We need the cover for the rear right quarter of a hospital robot's base, 20 a year. In mm, with x forward, y left and z up from the floor, it continues the skirt above: back at x −284, side at y −216, corner radius 88. It meets that skirt at z 265, the nose cover at x −20 and the left half at y 0. Tapped M3 tabs wait at (−181, −208.5, 101) and (−276.5, −11, 104), and the nose needs an M3 fixing at (0, −208.5, 243). A 76 mm lidar at (−218, −148) looks out level round the corner at about z 148. A 16 mm key switch goes at y −30, z 205. The wheel, 100 across and 40 wide, is centred at (−192, −176, 50). Keep shoes away from it, and clear a 10 mm sill.

Twenty a year won't pay for a mould, so this is printed in PA12 with a 4 mm wall and painted. The hem stops at z 42. A cheek beside the wheel drops to z 16, which covers most of the tyre and still clears the sill. It is 15 mm thick, and its inner face is 5 mm from the wheel. From behind, the cheek alone doesn't keep shoes away: the toe of a slipper or flat shoe fits under a hem at z 42, and the middle of the tyre is only about 30 mm further in. Nor does it from the side, just ahead of the wheel: at z 30 the cheek's sloping edge is at x −155 but the tyre reaches x −146, so when the robot drives forward the tyre meets a low toe first. So the 4 mm wall drops to z 16 too at both ends of the cheek: forward to x −100, and back round the corner to y −100, so that a shoe beside the wheel meets the wall and not the tyre. The price is paid at the foot of a ramp, where the wall's back edge, 92 mm behind the axle, comes down: about 8 mm is left at 1:12, and almost nothing at 10 degrees.

The lidar's slot runs from z 143 to 166 and is about 220 mm long across the corner. A cut that long would leave floppy edges, so the wall is thickened inwards to about 18 mm around it. The lower edge slopes down and outwards, out of the beam.

Lips 2.6 mm thick reach behind the skirt and nose with 0.4 mm of play and keep the seams in line. A tab reaches forward under the nose, with a 4 mm hole for a melted-in M3 insert. At its own screws, 5 mm of plastic lies under each head, and a recess takes a cap. The key switch has a 16.3 mm hole.

CAD program (CadQuery, mm):

```python
"""Right tail."""

import cadquery as cq

nose_x, base_length, base_y = 293, 577, 216
tail_x = nose_x - base_length
tail_r = 88
wall = 4
hem_z = 42
seam, lap, lap_play = 0.3, 8, 0.4  # half a seam's gap; the lips behind the seams
middle_seam = 0.6  # half the gap between left and right shells, which takes up the scatter of the folded stays that space them
band_seam_z = 265
band_seam_x = -20
skirt_seam_x = -120
cap_d = 14
cap_sink = 0.4
grip, shell_m = 5, 3  # a shell's thickness under a screw's head, and the screws' size
rear_cheek_r = 37
rear_cheek_x = -198
cheek_y = 201
cheek_z = 16  # the cheeks clear a door sill of 10
guard_x, guard_y = -100, 100  # the wall is as low as the cheek from here back and outward, to keep shoes off the tyre
slot_z0 = 141
rear_slot_z1, rear_slot_x, rear_slot_y = 166, -126, 62
tie_x, tie_z = 0, 243
wheel_d = 100
axle_z = wheel_d / 2
stand_off = 7.5
tab_z, tab_y, shelf_tab_x = 104, 11, -181
socket_y, socket_z = 30, 205  # in the tail: the key switch that frees the wheels
screw_clear_d, screw_head_d = 3.4, 5.7


def plan_view(depth, z):
    """The right half of the body's outline at z, so far under the surface."""
    return (
        cq.Workplane("XY", origin=(0, 0, z))
        .moveTo(nose_x, 0)
        .lineTo(tail_x + depth, 0)
        .lineTo(tail_x + depth, tail_r - base_y)
        .tangentArcPoint((tail_x + tail_r, depth - base_y), relative=False)
        .lineTo(nose_x, depth - base_y)
        .close()
    )


def layer(outer, inner, z0, z1):
    return plan_view(outer, z0).extrude(z1 - z0).cut(plan_view(inner, z0).extrude(z1 - z0))


def box(x0, x1, y0, y1, z0, z1):
    return cq.Workplane("XY", origin=(x0, y0, z0)).box(x1 - x0, y1 - y0, z1 - z0, centered=False)


def corner(grow, z0, z1):
    """The tail's corner, cut off aslant, where the slot runs."""
    return (
        cq.Workplane("XY", origin=(0, 0, z0))
        .polyline([
            (rear_slot_x + grow + 30, -(base_y + 30)),
            (-400, -(base_y + 30)),
            (tail_x - 30, -(rear_slot_y - grow - 30)),
        ])
        .close()
        .extrude(z1 - z0)
    )


def lip(body, root, tongue):
    """A lip behind a seam: fast to the panel inside root, and reaching under its neighbour inside tongue."""
    body = body.union(layer(wall - 1, wall + 3, 0, 274).intersect(root))
    return body.union(layer(wall + lap_play, wall + 3, 0, 274).intersect(tongue))


def cheek(x, r):
    """A wheel's cheek: a pad with a rounded rim, which flares into the hem toward the middle."""
    points = [
        (x - r, cheek_z, r - 10),
        (x - r, axle_z + r, r),
        (x + 90, axle_z + r, 0),
        (x + 90, hem_z, 0),
        (x + 62, hem_z, 60),
        (x + 20, cheek_z, r),
    ]
    pad = (
        cq.Workplane("XZ", origin=(0, -cheek_y, 0))
        .polyline([(px, pz) for px, pz, _ in points])
        .close()
        .extrude(base_y - cheek_y)
    )
    for px, pz, radius in points:
        if radius:
            middle = (px, -(cheek_y + base_y) / 2, pz)
            pad = pad.edges(cq.selectors.NearestToPointSelector(middle)).fillet(radius)
    return pad.faces("<Y").edges("not >X").fillet(6)


# wall and hem
body = layer(0, wall, 0, 274).intersect(
    box(-400, band_seam_x - seam, -300, -middle_seam, 0, band_seam_z - seam)
)
guard = box(-401, guard_x, -301, -guard_y, cheek_z, hem_z + 1)
body = body.cut(box(-400, 0, -300, 300, -1, hem_z).cut(guard))
body = body.union(cheek(rear_cheek_x, rear_cheek_r))

# slot around the corner, with a sloping sill
body = body.union(layer(1, 18, slot_z0 - 9, rear_slot_z1 + 4).intersect(corner(16, 100, 200)))
body = body.cut(corner(0, slot_z0 + 2, rear_slot_z1))
ramp = cq.Solid.makeLoft(
    [plan_view(-1, slot_z0 - 6).val(), plan_view(14, slot_z0 + 3).val()], True
)
body = body.cut(corner(0, slot_z0 - 6, slot_z0 + 3).cut(cq.Workplane(obj=ramp)))

# lips behind the upper and the front seam
body = lip(
    body,
    box(-400, skirt_seam_x - 6, -300, -2, band_seam_z - lap, band_seam_z - seam),
    box(-400, skirt_seam_x - 6, -300, -2, band_seam_z - lap / 2, band_seam_z + lap),
)
body = lip(
    body,
    box(band_seam_x - lap, band_seam_x - seam, -300, -150, 110, tie_z - 24),
    box(band_seam_x - lap / 2, band_seam_x + lap, -300, -150, 110, tie_z - 24),
)

# the tab that the nose is screwed to
inner = base_y - stand_off
body = body.union(box(band_seam_x - 14, band_seam_x - 1, -(base_y - 2), -(inner - 4), tie_z - 10, tie_z + 10))
body = body.union(box(band_seam_x - 14, tie_x + 10, -inner, -(inner - 8), tie_z - 10, tie_z + 10))
body = body.cut(
    cq.Workplane("XZ", origin=(tie_x, -inner, tie_z)).circle((shell_m + 1) / 2).extrude(-8)
)

# screw bosses, each from where it bears on the frame outward, with counterbore and cap seat
for foot, way in [
    ((shelf_tab_x, -inner, tab_z - 3), (0, -1, 0)),
    ((tail_x + stand_off, -tab_y, tab_z), (-1, 0, 0)),
]:
    seat = cq.Workplane(cq.Plane(origin=foot, normal=way))
    body = (
        body.union(seat.circle(1.85 * screw_head_d / 2).extrude(stand_off - 1))
        .cut(seat.circle(screw_clear_d / 2).extrude(grip + 1))
        .cut(seat.workplane(offset=grip).circle((screw_head_d + 1) / 2).extrude(10))
        .cut(seat.workplane(offset=stand_off - cap_sink).circle((cap_d + 0.4) / 2).extrude(3))
    )

# key switch
body = body.cut(
    cq.Workplane("YZ", origin=(tail_x - 1, -socket_y, socket_z)).circle(16.3 / 2).extrude(10)
)

result = body
```
